- Soaks up machine noise under the steel roof of a generator canopy. The set may make 75 dB(A) at 7 m.
- Four pieces a set, 1,600 a year, fitted to the roof's underside before the roof is lowered on to the walls.
- Across the set, the walls' inner edges are 1,500 apart.
- Lengthwise from the canopy's intake end, the free fields are 50 to 1,293, 1,297 to 1,882 and 2,003 to 2,588. The first takes two pieces.
- A lifting beam fills the gap between the last two fields. Seams with ribs 40 deep close the fields at 1,295 and 2,590, and their M8 bolts reach up to 12 into a field.
- Lagged exhaust pipes pass 180 below the roof sheet.
- Damp air, −15 to 40 °C outside and warmer within.

One slab for all four places keeps this to a single cut size: 540 x 1,480 x 40, with no holes and no hand. It is cut from self-adhesive foam, which needs no pins through a roof that must stay tight.

The two fields beside the lifting beam set the length. They are 585 mm long; a 540 mm slab stands 4 mm off the beam and leaves about 41 mm at the seam's rib, which keeps the bolts free. Two such slabs also fit the 1,243 mm of the first field.

Across the set 10 mm stays free at each end, so the lined roof can come down between the walls without rubbing.

Foam works best from the pitch at which its thickness is a quarter of a wavelength: 343 / (4 x 0.04) = 2,100 Hz. At 40 mm it also hangs no lower than the ribs. About 140 mm of air remains above the lagged exhaust, so foam can serve here, provided that it is a flame-retardant grade that puts itself out, such as UL 94 HF-1. Leaking fuel or oil can catch fire on the engine below, and plain foam would feed the flames.

The model, in build123d:

```python
"""Roof lining.

x = 0 is the slab's own end toward the intake, not the canopy's; y = 0 is the set's centre plane, and z = 0 the glued face under the roof sheet.
"""

import math
from build123d import *

HALF = 800
PANEL_DEPTH = 50
END_W = HALF - PANEL_DEPTH
FOAM = 40
ROOF_LINING = (540, 2 * END_W - 20)


def spot(axis, u, v, w):
    """The point at w along an axis; u and v are the other two of x, y, z in their order."""
    return Vector({"X": (w, u, v), "Y": (u, w, v), "Z": (u, v, w)}[axis])


def across(axis, w):
    return {"X": Plane.YZ.offset(w), "Y": Plane.XZ.offset(-w), "Z": Plane.XY.offset(w)}[axis]


def route(points, radii, closed=False):
    """Straight lines through the points, each corner rounded by its radius."""
    points, stops = [Vector(p) for p in points], []
    for k, (p, r) in enumerate(zip(points, radii)):
        if not r or not closed and k in (0, len(points) - 1):
            stops.append([p])
            continue
        a, b = (points[k - 1] - p).normalized(), (points[(k + 1) % len(points)] - p).normalized()
        half = math.radians(a.get_angle(b)) / 2
        stops.append([p + a * (r / math.tan(half)), p + (a + b).normalized() * (r / math.sin(half) - r), p + b * (r / math.tan(half))])
    edges = []
    for here, onward in zip(stops, stops[1:] + stops[:1] * closed):
        if len(here) == 3:
            edges.append(Edge.make_three_point_arc(*here))
        if (onward[0] - here[-1]).length > 1e-6:
            edges.append(Edge.make_line(here[-1], onward[0]))
    return Wire(edges)


def outline(*points):
    """A sketch through (u, v) or (u, v, corner radius)."""
    return Face(route([p[:2] for p in points], [p[2] if len(p) > 2 else 0 for p in points], closed=True))


def rect(w, h, r=0, at=(0, 0)):
    return outline(*[(at[0] + a * w / 2, at[1] + b * h / 2, r) for a, b in ((-1, -1), (1, -1), (1, 1), (-1, 1))])


def pad(sketches, axis, start, end, mode=Mode.ADD, at=Location()):
    """Extrudes sketches along an axis."""
    sketches = sketches if isinstance(sketches, list) else [sketches]
    place = at * across(axis, start).location
    way = (at * Pos(spot(axis, 0, 0, end - start))).position - at.position
    add([Solid.extrude(place * s, way) for s in sketches], mode=mode)


def block(x0, x1, y0, y1, z0, z1, r=0, mode=Mode.ADD, at=Location()):
    pad(rect(abs(x1 - x0), abs(y1 - y0), r, ((x0 + x1) / 2, (y0 + y1) / 2)), "Z", z0, z1, mode, at)


def make_roof_lining(length, width, thick=FOAM):
    with BuildPart() as lining:
        block(0, length, -width / 2, width / 2, -thick, 0)
    return lining.part


result = make_roof_lining(*ROOF_LINING)
```
